This fixed tube carries a sealed zoom eyepiece; distances run from its front end. The housing's bore is 39 mm, widening to 39.8 mm between 3.5 and 8.2 mm, with three 2.2 mm screw holes at 5.5 mm (30, 150, 270 degrees). Two 28.94 mm lens carriers slide inside without turning. Their 3 mm pins run from 14.8 to 24.0 mm (90, 270 degrees) and from 19.8 to 35.8 mm (0, 180). Behind them slides a 28.9 mm eye cell, whose seal runs in the bore from 48.6 to 58.1 mm and keeps the gas in. Outside, a sealed ring of 39 mm bore turns from 8.7 mm on, and a 34 mm cam sleeve from 12.05 to 38.55 mm. Rings with a 33 x 0.5 mm thread follow, up to 45.7 mm, then a 32.35 mm sliding barrel; 62 mm is free. Stop pegs with M2.5 x 0.35 stems stand at 36.35 mm (37, 217 degrees) and 59.4 mm (0, 180), taking 3 N·m and 350 N. Seals have 1.5 mm cord. Make 20,000 yearly.

Most fits in the eyepiece refer to this tube, so I turn it from 6061 aluminium, mill the slots and hard-anodise it for wear. It is 61.7 mm long with one straight 29 mm bore, which gives the carriers 0.06 mm of play.

Four straight slots, 3.06 mm wide, lead the pins. They end at 13.2 and 37.5 mm, between the cam's shoulder at 12 mm and the thread at 38.6 mm.

The screws enter blind M2 threads, 3 mm deep, in the thick front collar. About 1 mm of metal stays below the drill point, so no gas escapes there. At 3 N·m each screw carries 50 N.

Two seal grooves flank the screws. The still one is 36.6 mm at its root and squeezes the cord by 20%. The one under the turning ring is 36.4 mm and squeezes it by 13%, for a light turn.

The model, in CadQuery:

```python
"""Guide sleeve."""

from math import radians, sin, sqrt
import cadquery as cq

EDGE = 0.3
IMAGE_AT, FRONT_F, REAR_F, EYE_F = 145.6, -40, 30, 35
FRONT_GAP, REAR_GAP, EYE_AT = 1, 2.1, 184  # between the principal planes of each zoom lens; the eye lens's first one
REAR_LENS_AT, REAR_TRAVEL, ZOOM_TURN = 160.6, 16, 80  # drawn in the middle of the zoom
LENGTH = 130.5
FRONT_D = 67
GUIDE_AT = 122.3
SEAL_BORE = 39
MOUNT_BORE = 39.8
EYEPIECE_BORE = [(SEAL_BORE, GUIDE_AT), (SEAL_BORE, 125.1), (MOUNT_BORE, 125.8), (MOUNT_BORE, LENGTH - EDGE), (MOUNT_BORE + 2 * EDGE, LENGTH)]
MOUNT_AT = 127.8
MOUNT_ANGLES = (30, 150, 270)
MOUNT_THREAD = (2, 0.4)
MOUNT_TAP_DEPTH = 3
COLLAR_D, CAM_BORE, CAM_D, GUIDE_BORE, LOCK_THREAD = SEAL_BORE - 0.1, 34, 38.7, 29, (33, 0.5)
CAM_AT = 134.35
CAM_LENGTH = 26.5
LOCK_AT = 160.9
LOCK_THREAD_END = 168.3
GUIDE_END = 184
GUIDE_NECK = 32.25
GUIDE_OUT = [(d, at - GUIDE_AT) for d, at in [
    (COLLAR_D, EYEPIECE_BORE[2][1] + 0.1), (MOUNT_BORE - 0.08, LENGTH), (COLLAR_D, CAM_AT - 0.05), (CAM_BORE - 0.1, LOCK_AT),
    (LOCK_THREAD[0], LOCK_THREAD_END), (GUIDE_NECK, GUIDE_END)]]
STILL_ROOT, TURNING_ROOT = 36.6, 36.4  # the seal under the turning ring is squeezed by 13% only
GUIDE_SEALS = [(STILL_ROOT, 0.8, 2), (TURNING_ROOT, 9.4, 2)]
LOCK_RELIEF = (GUIDE_NECK, LOCK_AT - GUIDE_AT, 1.2)
ZOOM_STOP_ANGLES, NOTCH_DEPTH, OVERRUN = (37, 217), 4.4, 1  # the cams run on a degree past the stops
PIN_ANGLES = ((90, 270), (0, 180))
FRONT_PIN = 5.8
REAR_PIN = -10.5
PIN_D = 3
BALL_R, PIN_TRACK = (CAM_BORE + CAM_D) / 4, PIN_D + 0.06
PEG_THREAD = (2.5, 0.35)
KEY_AT = 181.7
KEY_ANGLES = (0, 180)


def turned(outline):
    """Revolves an outline about z."""
    return cq.Workplane("XZ").polyline([(d / 2, z) for d, z in outline]).close().revolve(360, (0, 0, 0), (0, 1, 0))


def stepped(steps, start=0, way=-1, edge=EDGE):
    """The outline of turned steps, outside (way -1) or inside (way 1), with the edges of its higher steps broken."""
    points = []
    for k, (d, end) in enumerate(steps):
        rises = [way * (steps[n][0] - d) if 0 <= n < len(steps) else 9 for n in (k - 1, k + 1)]
        first, last = (min(edge, rise / 4) if rise > 0.3 else 0 for rise in rises)
        points += [(d + 2 * way * first, start), (d, start + first), (d, end - last), (d + 2 * way * last, end)]
        start = end
    return list(dict.fromkeys(points))


def sleeve(outside, bore):
    return turned(stepped(outside) + stepped(bore, way=1)[::-1])


def groove(root, z, width):
    """A groove from the outside."""
    return turned([(root, z), (FRONT_D, z), (FRONT_D, z + width), (root, z + width)])


def radial(angle, radius, z):
    """A place on a cylinder, its z axis pointing outward."""
    return cq.Location((0, 0, 0), (0, 0, 1), angle) * cq.Location((radius, 0, z), (0, 1, 0), 90)


def bore_at(place, d, depth):
    return cq.Workplane("XY").circle(d / 2).extrude(depth, both=True).val().moved(place)


def tap_blind(place, size, depth):
    """A blind thread (diameter, pitch), drilled two pitches deeper."""
    (d, pitch), core = size, size[0] - size[1]
    floor = -depth - 2 * pitch
    return turned([(0, floor - 0.3 * core), (core, floor), (core, -depth), (d, -depth), (d, 0), (0, 0)]).val().moved(place)


def thread_mouth(size):
    """Diameter and depth of the counterbore that takes a rolled screw's run-out."""
    return size[0] + 0.1, size[1]


def straight_slot(angle, middle, run, width):
    return (
        cq.Workplane("YZ")
        .center(0, middle)
        .slot2D(run + width, width, 90)
        .extrude(SEAL_BORE)
        .rotate((0, 0, 0), (0, 0, 1), angle)
    )


def zoom_lenses(turn):
    """Where the two zoom lenses stand: the rear one moves evenly, the front one keeps the image in focus."""
    rear = REAR_LENS_AT + REAR_TRAVEL * turn / ZOOM_TURN
    image = rear - REAR_GAP / 2 + 1 / (1 / (EYE_AT - EYE_F - rear - REAR_GAP / 2) - 1 / REAR_F)
    shift = image - IMAGE_AT - FRONT_GAP
    return IMAGE_AT + FRONT_GAP / 2 - (sqrt(shift**2 - 4 * FRONT_F * shift) - shift) / 2, rear


def pin_track(group):
    """(across, z) of a follower's ball on the cam sleeve, seen from outside; group 0 is the front one."""
    turns = [(ZOOM_TURN + 2 * OVERRUN) * k / 8 for k in range(-4, 5)]
    return [(-BALL_R * sin(radians(t)), zoom_lenses(t)[group] + (FRONT_PIN, REAR_PIN)[group] - CAM_AT) for t in turns]


def guide_slot(group):
    """Middle and length between centres of a straight slot in the guide sleeve."""
    first, *_, last = (z + CAM_AT - GUIDE_AT for x, z in pin_track(group))
    return (first + last) / 2, abs(last - first)


GUIDE_SCREW_PLACES = [radial(angle, GUIDE_OUT[1][0] / 2, MOUNT_AT - GUIDE_AT) for angle in MOUNT_ANGLES]
GUIDE_PEG_PLACES = [*(radial(angle, GUIDE_OUT[3][0] / 2, CAM_AT + CAM_LENGTH - NOTCH_DEPTH / 2 - GUIDE_AT) for angle in ZOOM_STOP_ANGLES),
                    *(radial(angle, GUIDE_NECK / 2, KEY_AT - GUIDE_AT) for angle in KEY_ANGLES)]

guide = sleeve(GUIDE_OUT, [(GUIDE_BORE, GUIDE_END - GUIDE_AT)])
for each in *GUIDE_SEALS, LOCK_RELIEF:
    guide = guide.cut(groove(*each))
for group, angles in enumerate(PIN_ANGLES):
    for angle in angles:
        guide = guide.cut(straight_slot(angle, *guide_slot(group), PIN_TRACK))
for place in GUIDE_PEG_PLACES:
    guide = guide.cut(bore_at(place, PEG_THREAD[0], 4)).cut(bore_at(place, *thread_mouth(PEG_THREAD)))
for place in GUIDE_SCREW_PLACES:
    guide = guide.cut(tap_blind(place, MOUNT_THREAD, MOUNT_TAP_DEPTH))

result = guide
```
